The only control of a cheap robot vacuum is one push button on its top, which also has to show that the robot is running. Heights are from the circuit board's upper face, in mm.
- Latching switch on the board: body top at 8.2. Its stem is 3.3 square, with its top at 12.5. Stroke 2.5, and it stays 1.5 down when on. About 2 N.
- A lamp on the board shines upward beside the switch.
- Housing deck: heights 16.2 to 17.2, with a hole of 11.4 diameter.
- Loose cover above the deck: top at 18.4, hole 12.
- The board may stand up to 0.8 aside from the hole.
- The button is set on the stem first, and the housing is then lowered over it. It must not fall out when the robot is turned over.
- 200,000 a year.

To show the lamp without a separate light guide, the button itself is clear polycarbonate, which also stands being poked for years.

Its 11 mm barrel is guided by the deck's hole with 0.2 clearance all round, and stands 1.6 above the cover. Latched on, it is almost flush, so the position also shows the state. A flange of 13.2 below the deck keeps it in. It sits 0.5 under the deck, so the deck never presses the switch.

The switch must not be bent by a board that stands aside, so the button only rests on the stem. Inside the hollow barrel three crossed ribs end on the stem's top. Their six feet reach 1.5 further down and leave a round space 6.3 across, in which the stem's corners have 0.8 at any angle. They keep the button upright until the housing is on, and at full stroke still clear the switch's body by 0.3.

The space is that wide because nothing keeps the button from turning, and the stem's corners reach 2.33 from its middle. A space 4.9 square would leave 0.8 only while the ribs are square to the stem: at 45° the feet would stand at 2.45, so 0.12 would be left, and with the barrel's play of 0.2 a board more than about 0.3 aside would bend the stem. Round the wider space the ribs are 8.8 long, so that they run into the barrel's wall. Four feet would stand about 3.6 apart there, and the 3.3 stem could slip out between them before the housing is on. So there are three ribs, crossing at 60°: six feet stand only about 2.2 apart, and the button's middle stays over the stem. A hole of 1.4 up the middle keeps the ribs' crossing, which would be 2.4 thick, down to 1.2.

Walls and ribs are 1.2 throughout, and the part is injection moulded with its gate hidden at the flange.

The part in CadQuery (millimetres):

```python
"""Button. Heights are from the floor under the robot; the circuit board's upper face is at 36.6."""

import cadquery as cq

WALL = 1.2
RIB_DRAFT = 0.5
HEIGHT = 55
DECK_T = 1
DECK_Z = HEIGHT - WALL
CEILING_Z = DECK_Z - DECK_T
BOARD_Z = 35
BOARD_T = 1.6
BOARD_TOP_Z = BOARD_Z + BOARD_T
STEM = 3.3
STEM_H = 12.5
BUTTON_D = 11
BUTTON_PROUD = 1.6
BUTTON_FLANGE_D, BUTTON_FLANGE_Z = 13.2, CEILING_Z - 0.5
STEM_FLOAT = 0.8  # the button is guided by the shell and only rests on the stem, which may stand so far aside however the button is turned


def turned(profile):
    """A profile of (r, z) corners, revolved about z."""
    return cq.Workplane("XZ").polyline(profile).close().revolve(360, (0, 0, 0), (0, 1, 0))


top, flange, stem_top = HEIGHT + BUTTON_PROUD, BUTTON_FLANGE_Z, BOARD_TOP_Z + STEM_H
r, cup = BUTTON_D / 2, 2**0.5 * STEM + 2 * STEM_FLOAT  # the cup is round, and clears the stem's corners
button = turned([(0, top), (r - 0.1, top), (r, flange), (BUTTON_FLANGE_D / 2, flange), (BUTTON_FLANGE_D / 2, flange - WALL), (r - WALL, flange - WALL), (r - WALL - 0.1, top - WALL), (0, top - WALL)])
button = button.faces(">Z").edges("%CIRCLE").fillet(0.8)

# Three crossed ribs stand on the stem; their six feet keep the button upright until the shell is on
rib = (
    cq.Workplane("YX", origin=(0, 0, top - WALL))
    .rect(WALL, 2 * (r - WALL) + 0.2)
    .extrude(top - WALL - (stem_top - 1.5), taper=RIB_DRAFT)
)
for angle in (0, 60, 120):
    button = button.union(rib.rotate((0, 0, 0), (0, 0, 1), angle))

# The cup between the feet, and a hole that thins the ribs' crossing
button = button.cut(turned([(0, stem_top - 1.5), (cup / 2 + 0.03, stem_top - 1.5), (cup / 2, stem_top), (0.7, stem_top), (0.6, top - WALL), (0, top - WALL)]))

result = button
```
